- Job: ties the tops of two frame posts together, and carries one side of a narrower tower that stands on the frame.
- Datum: the middle between the posts, their outer face and their top ends.
- The posts measure 354 mm over their outer sides. Each has a 6.6 mm hole 158 mm from the middle, 16 mm below its top.
- Rails on the two neighbouring sides also lie on the post tops, 3 mm thick and 32 mm wide. They meet this part in the same plane, on 45° joints that run in from the frame's outer corners, 180 mm from the middle and 3 mm outside the posts.
- The tower above is bolted down by M5 at 87 mm either side of the middle, 16 mm in from the posts' outer face.
- Each of those bolts brings up to 130 N down.
- Four are needed a year.

The part must lie on the posts and also grip their outer faces. A 32 x 32 x 3 mm angle of 6061-T6 does both: the flat leg covers the post tops, and the upright leg hangs outside them and takes the M6 bolts.

It is sawn 360 mm long over its outer edge. The flat leg is mitred at 45° so that all four rails meet in one plane, and the tower above gets a level seat without packing.

The tower's load acts 71 mm inside the post bolts. 130 N x 71 mm = 9.2 N m. The 5.5 mm and 9 mm holes lie side by side where this moment is full, and leave a section modulus of about 580 mm³; that gives 16 MPa.

Two 5.5 mm holes in the flat leg take the tower's M5 bolts. The upright leg also has two 9 mm holes, 86 mm from the middle. All holes are drilled in one jig, so that both rails of a frame match.

The part in build123d (millimetres):

```python
"""Cross rail, drawn upside down: z runs down and y inward. Origin: the middle of its outer top edge, 3 mm outside the posts' outer face and 3 mm above their top ends."""

from build123d import *

CLEAR = {3: 3.4, 4: 4.5, 5: 5.5, 6: 6.6, 8: 9, 10: 11}  # ISO 273 medium clearance holes
WALL = 3  # stock angle, channel and most sheet
ROOT_R, TOE_R = 3, 2  # blends of the posts' structural angle
GAUGE = 19
TOWER_X = 177
RAIL_X = TOWER_X + WALL
BOLT_X = TOWER_X - GAUGE
TIE_HOLE_X = 86
SMALL = 32
BEARER_BOLT_X = 87
UP = (0, 0, 1)
BACK = (0, 1, 0)
ON_BASE = (Align.CENTER, Align.CENTER, Align.MIN)


def aim(at, way, x=None):
    return Location(Plane(origin=at, x_dir=x, z_dir=way))


def pair(half, middle=0):
    return (middle - half, middle + half)


def holes(d, depth, way, points):
    with Locations(*[aim(p, way) for p in points]):
        Cylinder(d / 2, depth, align=ON_BASE, mode=Mode.SUBTRACT)


def angle_stock(flat, upright, wall, x0, x1, blended=False):
    """Angle along x with its heel on the axis: the flat leg runs along y, the upright leg along z."""
    with BuildPart() as bar:
        with BuildSketch(Plane.YZ.offset(x0)) as section:
            Polygon((0, 0), (flat, 0), (flat, wall), (wall, wall), (wall, upright), (0, upright), align=None)
            if blended:
                for corner, radius in (((wall, wall), ROOT_R), ((flat, wall), TOE_R), ((wall, upright), TOE_R)):
                    fillet(section.vertices().sort_by_distance(corner)[0], radius)
        extrude(amount=x1 - x0)
    return bar.part


def drilled_angle(leg, x0, x1, flat=(), upright=(), blended=False):
    """Equal angle with holes (diameter, along, from the heel) in its two legs."""
    with BuildPart() as bar:
        add(angle_stock(leg, leg, WALL, x0, x1, blended))
        for d, x, y in flat:
            holes(d, WALL, UP, [(x, y, 0)])
        for d, x, z in upright:
            holes(d, WALL, BACK, [(x, 0, z)])
    return bar.part


half = RAIL_X
bolt = BOLT_X
flat = [(CLEAR[5], x, GAUGE) for x in pair(BEARER_BOLT_X)]
upright = [(9, x, GAUGE) for x in pair(TIE_HOLE_X)]

with BuildPart() as rail:
    add(drilled_angle(SMALL, -half, half, flat, [*[(CLEAR[6], x, GAUGE) for x in pair(bolt)], *upright]))
    with BuildSketch():
        Polygon((-half, 0), (half, 0), (half - SMALL, SMALL), (SMALL - half, SMALL), align=None)
    extrude(amount=SMALL, mode=Mode.INTERSECT)

result = rail.part
```
